Inside a drone's hollow arm, two speed controllers sit on either side of an upright 2 mm aluminium web and give off about 30 W in hover; this part must carry that heat from the web's top edge to the arm's roof. The edge lies 5 mm below the roof, whose flat inner face is 13 mm wide, and the controllers are 60 mm long with their tops 7.5 mm below the roof. Two M3 screws, 36 mm apart on the centreline, come down through the roof and reach 4.5 mm past its inner face, and 240 parts are needed a year.

Heat needs a short metal path with wide contact at both ends. A piece of 6061 flat bar gives that with little work: saw, groove, drill and tap.

It is 60 mm long, like the controllers, and 12 mm wide, to lie wholly on the roof's flat. Its height of 7 mm leaves 0.5 mm above the controllers.

A groove 2.1 mm wide and 2 mm deep straddles the web's edge, so heat enters from both sides as well as the top. The 0.1 mm of play takes thermal epoxy.

The top face offers about 705 mm² to the roof, round its two screw holes. A 0.1 mm film of paste at 1 W/mK then costs about 4 K at 30 W.

Two M3 threads draw the rail up. Above the groove they have 5 mm of depth, so the screws stop 0.5 mm short of the web.

The part in CadQuery (millimetres):

```python
"""Heat rail. Bonded on the web's edge, it slides into the boom with the web held 0.2 low, which is the web's play there;
two screws then draw both up, with thermal paste, against the boom's roof.
x counts from the motor's axis at the boom's tip, z from the middle of the boom's bore: the roof is at z = 19.5."""

import cadquery as cq

M3 = 3
BOND = 0.1  # glue line, and the play of a piece that is pushed on
BOOM_BORE = (25, 39, 6)
ESC_X = -104
WEB_T = 2
HEAT_RAIL, HEAT_GROOVE, HEAT_SCREWS = (60, 12, 7), 2, (ESC_X - 18, ESC_X + 18)
HEAT_RAIL_Z = BOOM_BORE[1] / 2 - HEAT_RAIL[2]
FOOT = (True, True, False)

foot = cq.Workplane("XY", origin=(ESC_X, 0, HEAT_RAIL_Z))
groove = foot.box(HEAT_RAIL[0], WEB_T + BOND, HEAT_GROOVE, centered=FOOT)

result = (
    foot.box(*HEAT_RAIL, centered=FOOT)
    .cut(groove)
    .faces(">Z")
    .workplane(origin=(0, 0, 0))
    .pushPoints([(x, 0) for x in HEAT_SCREWS])
    .hole(M3)
)
```
